Under a mower's tub hangs a plastic deck shield, which clamps a rubber bellows to the tub's floor. Six screws alone would press it unevenly, and the shield's side boxes are open to flying stones. This part backs the shield from below.

Datum: ground under the rear axle's middle; x forward, y left, z up, mm.

- Shield's underside: flat at z = 145, out to y = ±102; beyond that, open boxes.
- 3.9 mm screws at (132, ±72), (210, ±80) and (288, ±72).
- Round (210, 0) the shield has a ring, 125.5 in diameter, that stands 2 down.
- Screws at (150, ±150) and (280, ±150), heads 7.4 wide, must stay within a driver's reach from below.
- At these four screws the mower's shell stands on the boxes, the shield's wings. The plate must help to carry them when someone leans on the shell.
- Free room: x from 121.8 to 298.1, y to ±183.6. On the way up to it, screw heads in the side walls leave only y = ±180.6. The cutting deck rises to z = 131.
- Wet grass and stones; 30,000 a year.

The job is to spread six screws' force evenly over plastic that creeps, so a stiff flat sheet is enough. It also holds up the boxes' inner walls when someone leans on the shell; these stand within 30 mm of the screws' rows. But the shell stands on the boxes 70 to 78 mm outside those rows, so each 100 N on one box bends the sheet there with at least 100 x 70 = 7000 N mm, or 60 N/mm² in its section of 174 x 2 mm. How hard a lean it bears without staying bent is still to be tried, with shield and tub in place. Galvanised steel, 2 mm thick, resists stones and wet grass, and a press blanks and pierces it in one stroke with no bends.

The rectangle is 174 x 358 mm and fills the room between the shield's walls with a little over 1 mm to spare at front and rear. At each side it stops 4.6 mm short of the wall, so that it passes the screw heads there by 1.6 mm. It therefore covers most of the open boxes as well as the clamped middle.

The 128 mm eye passes round the shield's ring with about 1.2 mm all round. Plate and ring are both 2 mm deep, so they finish flush. Steel right round the eye keeps the pressure on the bellows' flange between the screws.

Six 4.5 mm holes take the screws. Four 14 mm holes let a driver and the 7.4 mm screw heads through, so the cover above can be released with the plate in place.

The part in CadQuery (millimetres):

```python
"""Deck plate. Carries the shield's wings when someone leans on the shell, clamps the shield round the bellows' flange, and keeps stones off the tub.
x and y are the mower's; the underside is drawn at z = 0 and lies at z = 143 in the mower."""

import cadquery as cq

SIDES = (-1, 1)  # right, left


def paired(spots):
    return [(x, s * y, *rest) for x, y, *rest in spots for s in (SIDES if y else (1,))]


def oblong(u0, u1, v0, v1):
    return [(u0, v0), (u1, v0), (u1, v1), (u0, v1)]


M4_CLEAR = 4.5
SHELL_POSTS = paired([(150, 150, 228), (280, 150, 208)])  # bosses that stand on the deck shield
SHIELD_SCREWS = paired([(132, 72), (210, 80), (288, 72)])
DECK_PLATE, DECK_PLATE_THICKNESS, DECK_PLATE_EYE, DRIVER_HOLE = oblong(123, 297, -179, 179), 2, 128, 14
DECK_X = 210

radius = 6

plate = (
    cq.Workplane("XY")
    .polyline(DECK_PLATE)
    .close()
    .extrude(DECK_PLATE_THICKNESS)
    .edges("|Z")
    .fillet(radius)
    .faces(">Z")
    .workplane(origin=(0, 0, 0))
    .pushPoints([(DECK_X, 0)])
    .hole(DECK_PLATE_EYE)
    .pushPoints(SHIELD_SCREWS)
    .hole(M4_CLEAR)
    .pushPoints([(x, y) for x, y, _ in SHELL_POSTS])
    .hole(DRIVER_HOLE)
)

result = plate
```
